Each side of a serving robot's neck has an opening through which a technician reaches the stop button's terminals. It needs a lid.

- A self-adhesive rubber gasket, 1.5 mm thick, fills a rebate round the opening and lies flush with the neck's flat side. The lid sticks to it.
- Rebate outline, as sharp corners from its lower rear corner (forward, up): (0, 0), (50, 3), (33, 43), (−3, 45) mm. Corner radii in that order: 9, 11, 14 and 9 mm.
- The gasket runs from 0.3 to 8 mm inside that outline. Within it is the open hole.
- The lid must keep out splashes and fingers, and come off with a blade for service.
- It carries no load.
- Two per robot, 6,000 a year; one shape should serve both sides.

A flat lid on a flat gasket needs no tool beyond a steel-rule die, so I cut it from 1.5 mm ABS sheet. With no front or back, it turns over to fit the other side.

The one real choice is how far it reaches over the gasket. I set its edge 1 mm inside the rebate's outline. It then overlaps the gasket by 7 mm all round, which is enough to bond and seal. It leaves 0.7 mm of gasket bare outside it, which is also how far off centre it may be stuck and still lie wholly on rubber. The lid stands 1.5 mm proud of the neck, which gives a blade an edge to start from. The outline runs parallel to the rebate's.

A smaller lid, with an inset of 4.5 mm, would be easier to place, and its 3.5 mm of overlap would still bond and seal. But the gasket's own adhesive holds the lid, so the 4.2 mm left uncovered would be sticky, and in a restaurant it would gather grease and dirt. The 1 mm inset cuts that border to a sixth.

The part in CadQuery (millimetres):

```python
"""Port cover, lying flat: x is forward, y is up the neck. The rebate's lower rear corner is at (-147, 1046)."""

import cadquery as cq

NECK_PORT, NECK_PORT_T = [(-150, 1091, 9), (-114, 1089, 14), (-97, 1049, 11), (-147, 1046, 9)], 1.5
PORT_COVER_INSET = 1  # leaves only 0.7 of the sticky gasket bare

cover = (
    cq.Workplane("XY")
    .polyline([(u, v) for u, v, r in reversed(NECK_PORT)])
    .close()
    .offset2D(-PORT_COVER_INSET, "intersection")
    .extrude(NECK_PORT_T)
)
for u, v, r in NECK_PORT:
    corner = cq.selectors.NearestToPointSelector((u, v, NECK_PORT_T / 2))
    cover = cover.edges("|Z").edges(corner).fillet(r - PORT_COVER_INSET)

result = cover
```
